Driven by an air piston with up to 6.8 kN, this plunger presses oil at 24 bar into a cylinder. Distances are from the front face of the plate it slides in. The plate has a 60 mm bore back to 44 mm, a lip seal at 13 to 19 mm, an oil feed groove at 21.5 to 25.5 mm, and an O-ring at 31 to 35.7 mm, which must always ride on the plunger to keep the oil from the air behind. At rest the groove must stay open to the oil in front; the plunger then needs 11 mm to close the seal and 12.4 mm to displace the oil. If oil is lost it must stop before it strikes the output piston, 14 mm ahead of the face. The air piston's seat lies 181 mm behind the face, with a 36 mm pilot, 5 mm deep, and an M12 thread. It enters the seal at every stroke; 300 a year are built.

The tip rests at 23 mm, within the feed groove, so the length to the air piston's seat is 158 mm. The front 57 mm is 59.94 mm in diameter. Its tip narrows to 58.4 mm over 2 mm, because it slips into the lip seal anew at each stroke and a sharp edge would cut it.

A 65 mm collar meets the plate's rear face after 36 mm. The tip is then 13 mm ahead of the front face, 1 mm short of the output piston. Normal work uses 23.4 mm, so 12.6 mm of stroke is left to make up for lost oil.

Behind the collar the stem is 35.96 mm, to suit the pilot, which saves 1.35 kg of moving steel. Even at its 8 mm cross hole it carries under 10 MPa. A bar through that hole holds the ram while the piston is screwed on.

C45 is turned, hardened, ground and chromed, for a smooth skin that spares the seals.

The part in build123d (millimetres):

```python
"""Ram. Z runs rearward from its tip, which rests 23 mm behind the plate's front face."""

from math import dist
from typing import NamedTuple
from build123d import *

DOWN = (0, -1, 0)
PITCH = {4: 0.7, 5: 0.8, 6: 1, 8: 1.25, 10: 1.5, 12: 1.75}
X_CASE = 230
CASE_T = 84
X_PLATE = X_CASE + CASE_T
BRACKET_L = 89
MID_T = 36
SPIGOT = 8
OIL_L = 117
AIR_L = 185
RAM_D = 60
RAM_STROKE = 36
RAM_TIP = 23
AIR_PISTON_T = 30
HUB = 2
X_OIL = X_PLATE + BRACKET_L
X_MID = X_OIL + OIL_L
X_AIR = X_MID + MID_T
X_END = X_AIR + AIR_L
X_AIR_PISTON = X_END - SPIGOT - HUB - AIR_PISTON_T


class Round:
    """A turned shape. outside, inside: corners (diameter, z, chamfer) from front to rear; grooves (outside) and
    recesses (inside): (root diameter, z, width); male, female: threads (diameter, pitch, from, to)."""

    def __init__(self, outside, inside=(), grooves=(), recesses=(), male=(), female=()):
        self.outside, self.inside = self.chamfered(outside, -1), self.chamfered(inside, 1)
        self.grooves, self.recesses, self.male, self.female = grooves, recesses, male, female
        self.front, self.rear = outside[0][1], outside[-1][1]

    @staticmethod
    def chamfered(corners, side):
        points = [(c[0] / 2, c[1]) for c in corners]
        ends = [(r + side, z) for r, z in points[:1] + points[-1:]]
        out = []
        for corner, before, here, after in zip(corners, ends[:1] + points, points, points[1:] + ends[1:]):
            for to in (before, after) if corner[2:] else ():
                part = corner[2] / dist(here, to)
                out.append((2 * (here[0] + (to[0] - here[0]) * part), here[1] + (to[1] - here[1]) * part))
            out += [] if corner[2:] else [corner]
        return out

    def solid(self):
        inside = self.inside or [(0, self.front), (0, self.rear)]
        with BuildPart() as piece:
            with BuildSketch(Plane.XZ):
                Polygon(*[(d / 2, z) for d, z in self.outside + inside[::-1]], align=None)
                for side, slots in ((Align.MIN, self.grooves), (Align.MAX, self.recesses)):
                    for d, z, width in slots:
                        with Locations((d / 2, z)):
                            Rectangle(10, width, align=(side, Align.MIN), mode=Mode.SUBTRACT)
            revolve(axis=Axis.Z)
        return piece.part

    def threads(self):
        return [{"male": male, "d": d, "pitch": pitch, "from": [0, 0, a], "to": [0, 0, b]}
                for male, found in ((True, self.male), (False, self.female)) for d, pitch, a, b in found]


class Holes(NamedTuple):
    """Like holes from places along way. kind: drill, flat (square floor), sink (a cone) or tap (drilled on to core)."""
    places: list
    way: tuple
    d: float
    depth: float
    kind: str = "drill"
    pitch: float = 0
    core: float = 0

    def seats(self, lift=0):
        return [Plane(Vector(p) - Vector(self.way).normalized() * lift, z_dir=-Vector(self.way)).location for p in self.places]


def drill(*patterns):
    """Cuts the holes into the part that is being built."""
    for holes in patterns:
        with Locations(*holes.seats()):
            if holes.kind == "sink":
                Cone(0, holes.d / 2, holes.depth, align=BELOW, mode=Mode.SUBTRACT)
            else:
                Cylinder(holes.d / 2, holes.depth, align=BELOW, mode=Mode.SUBTRACT)
            if holes.kind == "tap":
                Cylinder(round(holes.d - holes.pitch + 0.01, 1) / 2, holes.core, align=BELOW, mode=Mode.SUBTRACT)


BELOW = (Align.CENTER, Align.CENTER, Align.MAX)


def plain(shape, *holes):
    with BuildPart() as piece:
        add(shape.solid())
        drill(*holes)
    return piece.part


MID_END = MID_T + SPIGOT
RAM_L = X_AIR_PISTON - X_MID - RAM_TIP
Z_COLLAR = MID_END + RAM_STROKE - RAM_TIP
STEM_D = 36
RAM = Round([(RAM_D - 1.6, 0), (RAM_D - 0.06, 2), (RAM_D - 0.06, Z_COLLAR), (RAM_D + 5, Z_COLLAR, 0.5), (RAM_D + 5, Z_COLLAR + 6, 0.5), (STEM_D - 0.04, Z_COLLAR + 6),
             (STEM_D - 0.04, RAM_L, 0.8), (12, RAM_L), (12, RAM_L + 22, 1.2)], grooves=[(9.5, RAM_L, 4)], male=[(12, PITCH[12], RAM_L + 4, RAM_L + 22)])
RAM_BAR_HOLE = Holes([(0, STEM_D / 2, RAM_L - 25)], DOWN, 8, STEM_D + 1)  # a bar holds the ram while the piston is screwed on

result = plain(RAM, RAM_BAR_HOLE)
```
